The crane picks up our 744 kg vehicle at a single point, and this is it. Take the line through its two fixing holes in the lift beam as z = 0.

The beam is 38.1 thick and reaches from z −31.75 to 31.75; its holes suit M12 and lie 45 either side of the middle. The part stands against the beam's flat front face. Above the beam it passes a deck slot of 156 × 22, then a foam float with a slot of 170 × 22 that ends at z 251. The shackle, with a 25 mm pin, has to go in above the float. Below, there is room down to z −40.

Design for twice the weight, 14.6 kN, pulling up to 15° off plumb in any direction. It is wet on every dive and the shackle rubs on it. We need six a year.

A flat plate fits the slots and needs no weld in the load path. I choose 316, since any coating would wear off under the shackle. Six a year are plasma-cut from 19.05 mm plate and dressed, and the two 13.5 mm bolt holes are drilled in a jig.

The plate is 150 wide and leaves about 3 mm of play in the 22 mm slots. The opening starts 8 mm above the float and narrows to a 14 mm radius, so the 25 mm pin centres itself at the top.

The worst case is a pull across the plate, away from the beam. The side force is 14.6 × sin 15° = 3.8 kN, and it acts 90 mm above the foot of the two legs. There they have about 2,600 mm³ of section modulus, so they see 130 MPa of bending and 17 MPa of tension. The plate sees more at the bolt holes: the side force acts 363 mm above them, and the 123 mm of width that they leave has 7,440 mm³. That makes 185 MPa of bending and 6 MPa of tension, 191 in all against a yield of 205, so it holds with only 7% to spare. The bolts keep 28 mm to the lower edge.

The model, in CadQuery:

```python
"""Lift eye, drawn lying flat: y is up, z runs through the plate, and the bolt holes (z = 0 in the brief) lie at y = 1098.72."""

import cadquery as cq

CLEAR = {3: 3.4, 4: 4.5, 5: 5.5, 6: 6.6, 8: 9, 10: 11, 12: 13.5, 16: 17.5}
SIDES = (-1, 1)
TOP = 1350
DECK_T = 9.53
FLOAT_Z = 1140
UPPER_DECK_Z = FLOAT_Z - DECK_T
LIFT_T = 19.05
LIFT_W = 150
LIFT_TOP = 1490
LIFT_BOLTS = 90
LIFT_BEAM_H = 63.5
LIFT_BEAM_Z = UPPER_DECK_Z - LIFT_BEAM_H / 2


def outline(corners, thickness):
    """A flat plate from (x, y, corner radius)."""
    shape = cq.Workplane("XY").polyline([c[:2] for c in corners]).close().extrude(thickness)
    for x, y, radius in corners:
        if radius:
            shape = shape.edges(cq.selectors.NearestToPointSelector((x, y, thickness / 2))).fillet(radius)
    return shape


half, low = LIFT_W / 2, LIFT_BEAM_Z - 28
eye = outline([(-half, low, 10), (half, low, 10), (half, TOP + 20, 30), (0, LIFT_TOP + 32, 34), (-half, TOP + 20, 30)], LIFT_T)
eye = eye.cut(outline([(-half + 16, TOP + 8, 10), (half - 16, TOP + 8, 10), (0, LIFT_TOP - 10, 14)], LIFT_T))  # takes a shackle pin of 25
eye = (
    eye.faces(">Z")
    .workplane(origin=(0, LIFT_BEAM_Z, 0))
    .pushPoints([(side * LIFT_BOLTS / 2, 0) for side in SIDES])
    .hole(CLEAR[12])
)

result = eye
```
